This robot link houses two joint modules and the harness between them. 120 a year; wiped with disinfectant.

Datum: shoulder centre, z along the link.
- Roll module: axis x = y = 0, output toward −z. Seat 90 mm across at z = 161; neighbour's seam 132 across, link ends at z = 114.1.
- Elbow module: axis along x through y = −62, z = 434, output toward −x. Seat 90 across at x = 4; seam 116 across, link ends at x = −42.9.
- Behind each seat: body 74 across, about 75 deep with plugs.
- Each neighbour carries a foam ring, 3 mm thick when free, that seals the seam and runs on this link's end face; it has 2.1 mm of room.
- Each seat: nine M3 on an 84 circle at 30° steps, omitting 30, 150 and 270°, and a 3 mm dowel at 225°. Zero is +x, turning to −y; at the elbow (0, 1, −2), turning to (0, −2, −1).
- Elbow's outer end, x = 88: cap with a 76 mouth, four M3 on 88.
- Hand access to the harness midway.
- Load at the elbow: 59 N m and 130 N.

The two axes stand square to each other and 62 mm apart, and the harness needs a clear way between. A hollow link that bends from one to the other is a natural investment casting. Milled from solid it would need a split along its length.

I cast it in A356, heat-treated to T6, with 4 mm walls. A limb starts 132 mm wide at the roll seam, slims to roughly 78 x 73 mm, and flows into the 116 mm elbow barrel with a 10 mm blend. At the slim end, 63 N m on about 16,000 mm³ is 4 MPa, so the wall follows from casting and stiffness.

Inside, each module bolts to a ring 8 mm thick with a 3 mm lip that centres it. The casting keeps 1 mm of stock there, and the seats and end faces are milled so that the joints run true.

A window of 38 x 80 mm in the limb's side lets fingers reach the harness. Its rebate takes a flush cover on two M3 bosses, which stand in the window's ends and leave 66 mm free between them.

Each boss runs on 8 mm outward under the wall, 10 mm wide and at its full 7 mm height. A plain round one would be too weakly joined: it starts 3.2 mm under the skin and the wall ends at 4 mm, so it would hang by a neck 0.8 mm thick and about 11 mm long. A 50 N push on the screwdriver, 4 mm from that neck, would put 200 N mm on 1.2 mm³: about 170 MPa, which is roughly the yield of A356-T6. The boss's full section has 82 mm³ there, which makes 2.4 MPa. Where the boss ends, 13 mm from the screw, a strip of the 4 mm wall no wider than the boss would see 24 MPa.

The part in build123d (millimetres):

```python
"""Upper arm. Link 3: houses axis 3 at its root and axis 4 in the near half of the elbow."""

import functools
import math
from collections import namedtuple
from dataclasses import dataclass
from build123d import *

SHOULDER_Z = 1052
UPPER_ARM, ELBOW_OFFSET = 434, 62
FOREARM, FOREARM_OFFSET = 428, 50
WRIST_OFFSET = 80
POSE_2 = 47
WALL = 4  # of the cast links
STOCK = 1  # on their seats
SEAM = 1  # from a joint's bearing to the link that it drives
SEAM_ROOM = 2.1
CORD_GROOVE = 1.6
BLEND = 10  # from a limb into its barrel
Barrel = namedtuple("Barrel", "r near far seam crown mouth sunk circle screws")
SHOULDER = Barrel(r=69, near=103, far=-104, seam=-40, crown=4.5, mouth=92, sunk=90, circle=105, screws=4)
ELBOW = Barrel(r=58, near=88, far=-94, seam=-44, crown=4.5, mouth=76, sunk=78, circle=88, screws=4)
WRIST = Barrel(r=43, near=56, far=-104, seam=-59, crown=3, mouth=59, sunk=53, circle=68, screws=4)
RIM = 6
SHELF = 8
SHELF_LIP = 3
COLUMN_ROWS = [(-126, -66, 66, -66, 66), (-88, -66, 66, -66, 66), (-68, -65, 66, -59, 59), (-48, -60, 68, -41, 41), (-22, -52, 70, -33, 33)]
UPPER_ARM_ROWS = [(113, -66, 66, -66, 66, 0), (200, -66, 65, -66, 65, 0), (222, -64, 66, -66, 64, -2), (280, -44, 72, -66, 48, -15), (345, -15, 78, -62, 26, -26), (400, 2, 80, -65, 8, -33), (440, 6, 78, -78, -12, -45)]
FOREARM_ROWS = [(81, -48, 48, -48, 48), (172, -45, 45, -44, 46), (194, -47, 41, -41, 44), (240, -77, -7, -25, 40), (290, -99, -49, -11, 42), (312, -102, -57, -9, 42), (370, -102, -62, -12, 37), (422, -99, -63, -20, 29)]
HEAD_BEARING_Z = 66
Hatch = namedtuple("Hatch", "plane width length r proud screws")
UPPER_HATCH = Hatch(Plane((34, -25, 292), x_dir=(math.cos(math.radians(20)), 0, -math.sin(math.radians(20))), z_dir=(0, -1, 0)), 50, 92, 16, 0, [(0, -38), (0, 38)])
HATCH_SKIN, HATCH_LEDGE, HATCH_PAD, HATCH_GAP = 2, 6, 3.2, 0.2
HATCH_ROOT = 8  # how far a flush cover's bosses run on under the wall


@dataclass(frozen=True)
class Module:
    """One size of joint. Z is its axis and points to the output."""
    size: int  # of the strain wave gear
    ratio: int
    watts: int
    rated: int  # the gear's limits for average and for repeated torque; the motor gives them at an efficiency of 0.75
    peak: int
    speed: int
    kilograms: float  # of the gear set, which the other bought parts go with
    d: float
    circle: float  # of the case screws
    height: float  # to the face of the crossed roller bearing
    base: float
    disc: float
    pilot: float
    can: float
    stator: tuple  # outside, bore, length
    bearing: tuple  # name, bore, outside, width, inner ring's outside
    seal: tuple  # outside, width
    hub_seal: tuple  # bore, outside
    shaft_bore: float
    collar: float
    tube: float
    tube_bearing: float  # outside
    cup: float
    hub: tuple  # outside, bolt circle
    spline: tuple  # outside, width, bolt circle
    roller: tuple  # bore, raceway, width
    flange: tuple  # outside, bolt circle, pilot, dowel
    window: tuple  # radius, width
    brake: float
    ring: float
    screws: tuple  # M of the case, hub, spline, link and brake screws
    lead: tuple  # each of the motor's three wires, and the bore that they pass
    amps: int  # peak in a phase
    sockets: tuple  # of the harness, and of the motor

    top = property(lambda m: m.height + SEAM + FLANGE)
    spline_z = property(lambda m: m.height - m.roller[2])
    flange_z = property(lambda m: m.spline_z + SPIGOT + 1.5)
    disc_z = property(lambda m: m.base + m.disc)
    seal_z = property(lambda m: m.base + SPIGOT - m.seal[1])
    bearing_z = property(lambda m: m.seal_z - 1 - m.bearing[3])
    stator_z = property(lambda m: m.bearing_z - 1 - m.stator[2])
    rotor_z = property(lambda m: (m.stator_z + 3, m.stator_z + m.stator[2] - 3))
    can_z = property(lambda m: m.stator_z - 3)
    plate_z = property(lambda m: m.can_z - m.bearing[3])
    brake_z = property(lambda m: m.plate_z - m.brake)
    encoder_z = property(lambda m: m.brake_z - 0.5 - ENCODER_HUB)
    board_z = property(lambda m: m.brake_z - STANDOFF)
    can_circle = property(lambda m: (m.can + m.stator[0]) / 2)
    board_circle = property(lambda m: m.can - 8)
    lead_r = property(lambda m: (m.stator[0] + m.stator[1]) / 4)
    seat = property(lambda m: m.bearing[1] - 1)
    gauge_hole = property(lambda m: 3.5 if m.size > 14 else 3)
    hub_pilot = property(lambda m: m.bearing[1] + 5)
    brake_pilot = property(lambda m: m.bearing[2] + 2)
    nose = property(lambda m: m.pilot - 2 * CORD_GROOVE)


FLANGE = 12
SPIGOT = 2.5
STANDOFF = 16
ENCODER_HUB = 8.5
MODULE_DOWEL = 45
Socket = namedtuple("Socket", "name length inset pegs")
XT30, MR30 = Socket("XT30", 13.1, 10, ()), Socket("MR30", 13.2, 11, ())  # 15 A, and 30 A at the peak
NANO_2, NANO_3 = Socket("Nano-Fit 2", 10.4, 7, (-1.25, 1.25)), Socket("Nano-Fit 3", 10.4, 8, (-2.5, 2.5))  # 6.5 A
LARGE = Module(25, 120, 500, 140, 217, 150, 0.42, d=110, circle=102, height=54, base=6, disc=10, pilot=95, can=90, stator=(76, 46, 24), bearing=("6805", 25, 37, 7, 28.8), seal=(32, 4), hub_seal=(28, 35), shaft_bore=21, collar=28,
               tube=20, tube_bearing=27, cup=64, hub=(46, 37), spline=(85, 10, 75), roller=(67, 88, 12), flange=(92, 52, 30, 5), window=(35.5, 18), brake=14, ring=44, screws=(4, 4, 5, 6, 3), lead=(2.4, 6), amps=17, sockets=(XT30, MR30))
MEDIUM = Module(20, 100, 250, 64, 107, 150, 0.24, d=90, circle=84, height=48, base=6, disc=9, pilot=78, can=74, stator=(60, 37, 22), bearing=("6804", 20, 32, 7, 23.8), seal=(27, 4), hub_seal=(22, 28), shaft_bore=17, collar=23,
                tube=16, tube_bearing=22, cup=51, hub=(40, 32), spline=(70, 8, 62), roller=(54, 72, 11), flange=(76, 42, 26, 4), window=(29, 14), brake=13, ring=36, screws=(3, 4, 4, 5, 3), lead=(1.9, 5), amps=9, sockets=(XT30, MR30))
SMALL = Module(14, 100, 90, 14, 36, 180, 0.10, d=76, circle=69, height=38, base=5, disc=8, pilot=60, can=58, stator=(46, 28, 18), bearing=("6803", 17, 26, 5, 19.9), seal=(24, 3), hub_seal=(20, 26), shaft_bore=13, collar=19.5,
               tube=12, tube_bearing=18, cup=36, hub=(32, 26), spline=(50, 7, 44), roller=(38, 54, 9), flange=(58, 31, 20, 3), window=(22.5, 11), brake=11, ring=30, screws=(3, 2.5, 3, 4, 2.5), lead=(1.6, 4), amps=5, sockets=(NANO_2, NANO_3))
TOOL_TURN = 22.5
PITCH = {2: 0.4, 2.5: 0.45, 3: 0.5, 4: 0.7, 5: 0.8, 6: 1, 8: 1.25, 10: 1.5, 12: 1.75, 16: 1, 19: 1, 22: 1}
REAM_ROOM = 0.5  # how much deeper a blind hole is drilled than reamed
UP, DOWN = Vector(0, 0, 1), Vector(0, 0, -1)
Drilled = namedtuple("Drilled", "at way d depth thread through sink counter reamed", defaults=(0, True, 0, None, False))
Seat = namedtuple("Seat", "at way d cored depth fit")


def polar(r, angle, z=0):
    return Vector(r * math.cos(math.radians(angle)), r * math.sin(math.radians(angle)), z)


def circle_of(d, count, first=0, z=0):
    return [polar(d / 2, first + 360 * k / count, z) for k in range(count)]


def rod(d, start, end):
    start, end = Vector(start), Vector(end)
    return Solid.make_cylinder(d / 2, (end - start).length, Plane(start, z_dir=end - start))


def disc(d, z0, z1, on=Plane.XY):
    return Solid.make_cylinder(d / 2, z1 - z0, on.offset(z0))


def plain(points, way, d, depth, **words):
    return [Drilled(Vector(p), Vector(way), d, depth, **words) for p in points]


def tapped(points, way, m, depth, through=True):
    """A blind one is drilled three pitches deeper than its thread."""
    return plain(points, way, m, depth if through else depth + 3 * PITCH[m], thread=depth, through=through)


def moved(plane, features):
    """Holes or seats that are given on a plane, in the piece's coordinates."""
    return [f._replace(at=plane.from_local_coords(f.at), way=plane.from_local_coords(f.way) - plane.origin) for f in features]


def cutters(holes):
    """What the drills take away. Threads are plain, at the major diameter."""
    solids = []
    for h in holes:
        end = h.depth + 0.3 * h.through
        if h.thread and not h.through:
            side = [(h.d / 2, h.thread), ((h.d - PITCH[h.d]) / 2, h.thread), ((h.d - PITCH[h.d]) / 2, end)]
        elif h.reamed and not h.through:
            side = [(h.d / 2, end), (h.d / 2 - 0.1, end), (h.d / 2 - 0.1, end + REAM_ROOM)]
            end += REAM_ROOM
        else:
            side = [(h.d / 2, end)]
        if h.sink:
            side = [(h.sink / 2 + 1, -1), (h.d / 2, (h.sink - h.d) / 2), *side]
        elif h.counter:
            side = [(h.counter[0] / 2, -0.3), (h.counter[0] / 2, h.counter[1]), (h.d / 2, h.counter[1]), *side]
        else:
            side = [(h.d / 2, -0.3), *side]
        outline = Wire.make_polygon([(r, 0, z) for r, z in [(0, side[0][1]), *side, (0, end)]])
        solids.append(Solid.revolve(Face(outline), 360, Axis.Z).moved(Location(Plane(h.at, z_dir=h.way))))
    return solids


def seat_cutters(seats):
    """Round seats that are milled into a casting; "at" is the middle of the floor. One that fits has a lead-in."""
    solids = [rod(s.d, s.at, s.at - s.way * s.depth) for s in seats]
    return solids + [Solid.make_cone(s.d / 2 - 0.1, s.d / 2 + 0.5, 0.6, Plane(s.at - s.way * (s.fit - 0.5), z_dir=-s.way)) for s in seats if s.fit]


def rounded(corners, grow=0):
    """A flat outline through corners (x, y) or (x, y, radius), grown all round."""
    points, count = [Vector(*c[:2]) for c in corners], len(corners)
    hand = math.copysign(1, sum(points[k - 1].cross(points[k]).Z for k in range(count)))
    bends = []
    for k, (p, corner) in enumerate(zip(points, corners)):
        a, b = (p - points[k - 1]).normalized(), (points[(k + 1) % count] - p).normalized()
        p += (a + b).cross(UP) * hand * grow / (1 + a.dot(b))
        r = max(corner[2] + grow * math.copysign(1, hand * a.cross(b).Z), 0) if corner[2:] else 0
        half = math.radians(a.get_angle(b)) / 2
        bends.append((p - a * r * math.tan(half), p + (b - a).normalized() * r * (1 / math.cos(half) - 1), p + b * r * math.tan(half)) if r else (p, p, p))
    edges = []
    for k, (start, middle, end) in enumerate(bends):
        edges += [Edge.make_line(bends[k - 1][2], start)] if (start - bends[k - 1][2]).length > 1e-6 else []
        edges += [Edge.make_three_point_arc(start, middle, end)] if start != end else []
    face = Face(Wire(edges))
    return face if face.normal_at().Z > 0 else -face


def window(u0, u1, v0, v1, r):
    return [(u0, v0, r), (u1, v0, r), (u1, v1, r), (u0, v1, r)]


def prism(face, plane, z0, z1):
    return Solid.extrude(plane.offset(z0) * face, plane.z_dir * (z1 - z0))


def even(rows, count):
    """Rows at even steps, on curves that pass through the given ones and never overshoot them."""
    rows = [(*r[:5], r[5] if r[5:] else (r[3] + r[4]) / 2, r[6] if r[6:] else 2) for r in rows]
    runs = [math.hypot(b[0] - a[0], max(abs(v - u) for u, v in zip(a[1:5], b[1:5]))) for a, b in zip(rows, rows[1:])]
    rates = [[(v - u) / h for u, v in zip(a, b)] for a, b, h in zip(rows, rows[1:], runs)]
    slopes = [rates[0], *([2 * p * q / (p + q) if p * q > 0 else 0 for p, q in zip(a, b)] for a, b in zip(rates, rates[1:])), rates[-1]]
    out = []
    for i in range(count):
        s, k = i * sum(runs) / (count - 1), 0
        while k < len(runs) - 1 and s > runs[k]:
            s, k = s - runs[k], k + 1
        t, h = s / runs[k], runs[k]
        out.append([(1 + 2 * t) * (1 - t) ** 2 * a + t * (1 - t) ** 2 * h * p + t * t * (3 - 2 * t) * b + t * t * (t - 1) * h * q for a, b, p, q in zip(rows[k], rows[k + 1], slopes[k], slopes[k + 1])])
    return out


def girth(row, count=24):
    """Points round a limb at one row."""
    z, x0, x1, y0, y1, mid, full = row
    points = []
    for k in range(count):
        c, s = math.cos(2 * math.pi * (k / count + 0.25)), math.sin(2 * math.pi * (k / count + 0.25))
        n = full if s < 0 else 2
        r = (abs(c) ** n + abs(s) ** n) ** (-1 / n)
        points.append(Vector((x0 + x1) / 2 + (x1 - x0) / 2 * r * c, mid + (y1 - mid if s > 0 else mid - y0) * r * s, z))
    return points


def loop_through(points):
    return Wire([Edge.make_spline(points, periodic=True, parameters=list(range(len(points) + 1)))])


def limb(rows, wall=0, past=(0, 0)):
    """A smooth solid along Z through rows; with a wall, the room inside it. past: how far each end is drawn out, or in."""
    return lofted(tuple(rows), wall, past)


@functools.cache
def lofted(rows, wall, past):
    grid = [girth(row) for row in even(rows, 20)]
    sections = []
    for k, points in enumerate(grid):
        before, after, moved_in = grid[max(k - 1, 0)], grid[min(k + 1, len(grid) - 1)], []
        lift = -past[0] if k == 0 else past[1] if k == len(grid) - 1 else 0
        for i, p in enumerate(points):
            outward = (points[(i + 1) % len(points)] - points[i - 1]).cross(UP).normalized()
            rise = after[i] - before[i]
            moved_in.append(p - outward * wall * min(math.hypot(1, rise.dot(outward) / rise.Z), 2) + UP * lift)
        sections.append(loop_through(moved_in))
    return Solid.make_loft(sections)


def blended(a, b, r):
    """Two solids as one, with a fillet where they meet."""
    both = (a + b).solid()
    meeting = [e for e in both.edges().filter_by(GeomType.BSPLINE) if all(s.shell().distance_to(e @ t) < 0.01 for s in (a, b) for t in (0.3, 0.7))]
    return both.fillet(r, meeting)


def drum(b, end, wall=0, at=(0, 0, 0)):
    """One half of a joint's barrel about X, from its seam to its crowned end; with a wall, the room inside, and the cap's opening."""
    way = math.copysign(1, end)
    seam = b.seam if way > 0 else b.seam - SEAM
    start, stop = (seam - way * 2, end - way * RIM) if wall else (seam, end)
    with BuildPart() as part:
        with BuildSketch():
            with BuildLine():
                shoulder = (end - way * 6 * b.crown, b.r - wall)
                arc = TangentArc(shoulder, (stop, b.r - wall - b.crown * ((stop - shoulder[0]) / (end - shoulder[0])) ** 2), tangent=(way, 0))
                mouth = [(stop, b.mouth / 2), (end + way * 12, b.mouth / 2), (end + way * 12, 0)] if wall else [(stop, 0)]
                Polyline(arc @ 1, *mouth, (start, 0), (start, b.r - wall), shoulder)
            make_face()
        revolve(axis=Axis.X)
    return Pos(at) * part.part


def mount_spots(m, z):
    """Nine of twelve places; the case screws have the others."""
    return [at for k, at in enumerate(circle_of(m.circle, 12, 0, z)) if k % 4 != 1]


def shelf_dowel(m, z):
    """Pressed into the link's shelf, it stands in a slot of the motor housing, and clocks the module."""
    return polar(m.circle / 2, MODULE_DOWEL + 180, z)


Axle = namedtuple("Axle", "module housing output")  # where a module sits in the link that houses it, and in the one that it drives
Casting = namedtuple("Casting", "skin core seats holes")
BASE_SEAM_Z = SHOULDER_Z + COLUMN_ROWS[0][0] - SEAM  # height of axis 1's seam over the floor
ELBOW_AT, WRIST_AT = (0, -ELBOW_OFFSET, UPPER_ARM), (0, 0, FOREARM)


def axle(m, way, housing, clock, output, turn):
    """housing, output: the middle of the roller bearing's face in each link; clock, turn: where the module's X points there."""
    return Axle(m, *(Plane(Vector(at) - Vector(way) * m.height, x_dir=x, z_dir=way) for at, x in ((housing, clock), (output, turn))))


AXLES = {
    1: axle(LARGE, (0, 0, 1), (0, 0, BASE_SEAM_Z), (0, 1, 0), (0, 0, BASE_SEAM_Z - SHOULDER_Z), (0, 1, 0)),
    2: axle(LARGE, (-1, 0, 0), (SHOULDER.seam, 0, 0), (0, 0, -1), (SHOULDER.seam, 0, 0), (0, 1, 0)),
    3: axle(MEDIUM, (0, 0, -1), (0, 0, UPPER_ARM_ROWS[0][0]), (1, 0, 0), (0, 0, UPPER_ARM_ROWS[0][0]), (0, 1, 0)),
    4: axle(MEDIUM, (-1, 0, 0), (ELBOW.seam, *ELBOW_AT[1:]), (0, 1, -2), (ELBOW.seam, 0, 0), (0, 1, 0)),
    5: axle(SMALL, (0, 0, -1), (0, 0, FOREARM_ROWS[0][0]), (-1, 0, 0), (0, FOREARM_OFFSET, FOREARM_ROWS[0][0]), (1, 0, 0)),
    6: axle(SMALL, (-1, 0, 0), (WRIST.seam, 0, 0), (0, 2, -1), (WRIST.seam, *WRIST_AT[1:]), (0, 1, 0)),
    7: axle(SMALL, (0, 0, 1), (0, WRIST_OFFSET, HEAD_BEARING_Z), (0, -1, 0), (0, 0, HEAD_BEARING_Z), polar(1, 90 - TOOL_TURN)),
}
SEAM_D = {1: 2 * COLUMN_ROWS[0][2], 2: 2 * SHOULDER.r, 3: 2 * UPPER_ARM_ROWS[0][2], 4: 2 * ELBOW.r, 5: 2 * FOREARM_ROWS[0][2], 6: 2 * WRIST.r}


def shelf(k, d):
    """The ring inside a link that module k is bolted to, as cast, with a lead-in that the boring leaves."""
    m, on = AXLES[k].module, AXLES[k].housing
    return disc(d, -SHELF, SHELF_LIP, on) - [disc(m.can + 2, -SHELF - 1, 2, on), disc(m.d - 2 * STOCK, STOCK, SHELF_LIP + 1, on)] - Solid.make_cone(m.d / 2 - STOCK - 0.2, m.d / 2 + 0.6, 1.8, on.offset(SHELF_LIP - 1.7))


def shelf_seats(k):
    """The module's seat, and the link's end face, on which the seam's ring runs."""
    m, back = AXLES[k].module, SEAM_ROOM - SEAM
    face = [Seat(UP * (m.height - back), DOWN, SEAM_D[k] + 1, SEAM_D[k] - 3 * WALL, back + 0.1, 0)] if k in SEAM_D else []
    return moved(AXLES[k].housing, [Seat(Vector(), DOWN, m.d, m.can + 2, SHELF_LIP + 0.1, 0), *face])


def shelf_holes(k):
    m = AXLES[k].module
    return moved(AXLES[k].housing, tapped(mount_spots(m, 0), DOWN, m.screws[0], SHELF) + plain([shelf_dowel(m, 0)], DOWN, m.screws[0], SHELF, reamed=True))


def cap_plane(end, at=(0, 0, 0)):
    return Plane(Vector(at) + Vector(end, 0, 0), x_dir=(0, 1, 0), z_dir=(end, 0, 0))


def cap_spots(b, z=0):
    return circle_of(b.circle, b.screws, 45, z)


def cap_holes(b, end, at=(0, 0, 0), turn=0):
    return moved(cap_plane(end, at).rotated((turn, 0, 0)), tapped(cap_spots(b), DOWN, 3, RIM))


def hatch_outline(h, grow=0):
    return rounded(window(-h.width / 2 - grow, h.width / 2 + grow, -h.length / 2 - grow, h.length / 2 + grow, h.r + grow))


def hatch_spots(h, rows):
    """Where a hatch's screws stand on the skin, and the way in."""
    spots = []
    for u, v in h.screws:
        hits = limb(rows).find_intersection_points(Axis(h.plane.from_local_coords((u, v, 0)), h.plane.z_dir))
        point, normal = max(hits, key=lambda hit: hit[0].dot(h.plane.z_dir))
        spots.append((point, -normal if normal.dot(h.plane.z_dir) > 0 else normal))
    return spots


def hatch_pad(h):
    """How deep under the skin the cover bears at its screws. A raised cover takes their heads in its field."""
    return HATCH_PAD - h.proud - (0.5 if h.proud else 0)


def hatched(core, h, rows):
    """The core with a hatch's window and rebate; bosses for its screws stand in the window. Those of a flush cover run on under the wall, which carries them."""
    spots, pad = hatch_spots(h, rows), hatch_pad(h)
    core += prism(hatch_outline(h, -HATCH_LEDGE), h.plane, 0, 60)
    rebate = prism(hatch_outline(h, 0.4), h.plane, 0, 61) - limb(rows, HATCH_SKIN + HATCH_GAP)
    if h.proud:  # the bosses reach the window's corners, and rise into the cover
        return core - [rod(17, at + way * pad, at + way * (pad + 7)) for at, way in spots] + (rebate - [rod(7, at + way * pad, at + way * HATCH_PAD) for at, way in spots])
    boss = rounded(window(-5, 5 + HATCH_ROOT, -5, 5, 5))  # its x points out of the window, along the skin
    planes = [Plane(at, x_dir=h.plane.x_dir.cross(way) * math.copysign(1, v), z_dir=way) for (at, way), (_, v) in zip(spots, h.screws)]
    return core + rebate - [prism(boss, plane, pad, pad + 7) for plane in planes] + [rod(9, at, at + way * pad) for at, way in spots]


def hatch_holes(h, rows):
    return [tapped([at + way * hatch_pad(h)], way, 3, 7)[0] for at, way in hatch_spots(h, rows)]


@functools.cache
def upper_arm_casting():
    b = ELBOW
    skin = blended(drum(b, b.near, at=ELBOW_AT), limb(UPPER_ARM_ROWS), BLEND)
    core = drum(b, b.near, WALL, ELBOW_AT) + limb(UPPER_ARM_ROWS, WALL, (2, -1))
    core = hatched(core - [shelf(3, 2 * UPPER_ARM_ROWS[0][2] - WALL), shelf(4, 2 * b.r - WALL)], UPPER_HATCH, UPPER_ARM_ROWS)
    return Casting(skin, core, shelf_seats(3) + shelf_seats(4), shelf_holes(3) + shelf_holes(4) + cap_holes(b, b.near, ELBOW_AT, -POSE_2) + hatch_holes(UPPER_HATCH, UPPER_ARM_ROWS))


casting = upper_arm_casting()

with BuildPart() as part:
    add(casting.skin)
    add(casting.core, mode=Mode.SUBTRACT)
    if casting.seats:
        add(seat_cutters(casting.seats), mode=Mode.SUBTRACT)
    add(cutters(casting.holes), mode=Mode.SUBTRACT)

result = part.part
```
